Positions run along the shaft from the bore's centre, in mm.

- Carries the butterfly plate of a 55 mm throttle and turns it 84°.
- Plate: 1.9 ±0.03 thick, 54.86 across, with 4 mm holes at ±14 for M3 x 10 screws. It is fitted along the bore after the shaft and must float ±0.25 lengthwise to centre itself.
- Closed needle bearing, -40 to -30: needles run on a 10 mm diameter; it takes 8.4 mm of shaft, so no further than -38.4.
- Housing bore 10.2; lip seal for 10 mm, 29.3 to 32.3.
- Ball bearing, 8 mm bore, 32.4 to 37.4; locates the shaft endwise.
- Then a bush to 48.2 and a steel gear plate to 50.1, with an 8 mm hole and flats 6 apart, parallel to the throttle plate. An M4 x 8 screw with a 0.8 washer clamps the stack.
- Loads: 190 N on the plate; 2 N m from the gear.
- -40 to 120 °C; 100,000 a year.

The needles run directly on the shaft, so it is turned from 16MnCr5, case-hardened on that track only and ground. The slot and threads stay soft. Black nickel covers all but the needle track and the ball bearing's seat. These are ground bare to size after plating, since nickel would flake under the needles and make both too large.

The plate slides into a slot sawn 2.04 mm wide, which plating brings to 2.00 to 2.05 mm. The slot ends at ±27.75, giving 0.32 mm of float. Sawn from both sides with a 57.15 mm cutter, it runs out at about 29.3, where the seal begins. Each M3 hole is clear in one cheek and tapped in the other, so the screws draw the slot shut.

Flats reduce the shaft to 8.4 mm in the air stream. If the cheeks bend separately, 190 N gives about 150 MPa at the screw holes.

A shoulder at 32.4 takes the ball bearing, with a relief groove for the grinding wheel. The shaft ends at 49.5, 0.6 mm under the gear plate's top, so the screw always clamps. That leaves 1.3 mm of flat engaged; clamp friction must share the torque.

CAD program (CadQuery, mm):

```python
"""Shaft."""

import math
import cadquery as cq

SHAFT_D = 10
SHAFT_START = -38
SHAFT_FLAT = 4.2
FLAT_Y = 27.8
SLOT_W, SLOT_Y, SAW_D, SAW_OUT = 2.04, 27.75, 57.15, 11  # 2 +0.05/0 wide once plated; sawn from both sides, it runs out short of the seal
SAW_TRAVEL = SLOT_Y - math.sqrt(SAW_D**2 / 4 - SAW_OUT**2)
PLATE_SCREW_Y = 14
PLATE_SCREW = 3
SCREW_PASS = 3.2
KEY_D, KEY_AF, KEY_PLAY, KEY_L, RELIEF, END_HOLE = 8, 6, 0.12, 2.1, (7.6, 0.9), 9.5
BALL_W = 5
BALL_Y = 32.4
JOURNAL = 8.004
INSERT_Y = 48.2
INSERT_T = 1.9
SHAFT_END = INSERT_Y + INSERT_T - 0.6  # short of the washer, so that the screw always clamps the insert
SCREW_D = 4

r, seat, key, neck = SHAFT_D / 2, JOURNAL / 2, (KEY_D - KEY_PLAY) / 2, RELIEF[0] / 2
shaft = (
    cq.Workplane("XY")
    .polyline([(0, SHAFT_START), (r - 0.3, SHAFT_START), (r, SHAFT_START + 0.5), (r, BALL_Y - 0.7), (r - 0.25, BALL_Y), (neck, BALL_Y), (neck, BALL_Y + RELIEF[1]),
               (seat, BALL_Y + RELIEF[1]), (seat, BALL_Y + BALL_W - 0.5), (key, BALL_Y + BALL_W - 0.2), (key, SHAFT_END - 0.2), (key - 0.2, SHAFT_END), (0, SHAFT_END)])
    .close()
    .revolve(360, (0, 0, 0), (0, 1, 0))
)

for side in (1, -1):
    flat = cq.Workplane("XY").box(SHAFT_D, 2 * FLAT_Y, 2).translate((0, 0, side * (SHAFT_FLAT + 1)))
    saw = (
        cq.Workplane("XY")
        .center(side * SAW_OUT, 0)
        .slot2D(2 * SAW_TRAVEL + SAW_D, SAW_D, 90)
        .extrude(SLOT_W / 2, both=True)
    )
    shaft = shaft.cut(flat).cut(saw)

plate_screws = cq.Workplane("XY").rarray(1, 2 * PLATE_SCREW_Y, 1, 2)
shaft = shaft.cut(plate_screws.circle(PLATE_SCREW / 2).extrude(r, both=True))
shaft = shaft.cut(plate_screws.circle(SCREW_PASS / 2).extrude(-r))

end = cq.Workplane("XZ", origin=(0, SHAFT_END, 0))
shaft = shaft.cut(end.circle(SCREW_D / 2).extrude(END_HOLE))
shaft = shaft.cut(end.rarray(1, KEY_AF - KEY_PLAY + 2, 1, 2).rect(KEY_D, 2).extrude(KEY_L))

result = shaft
```
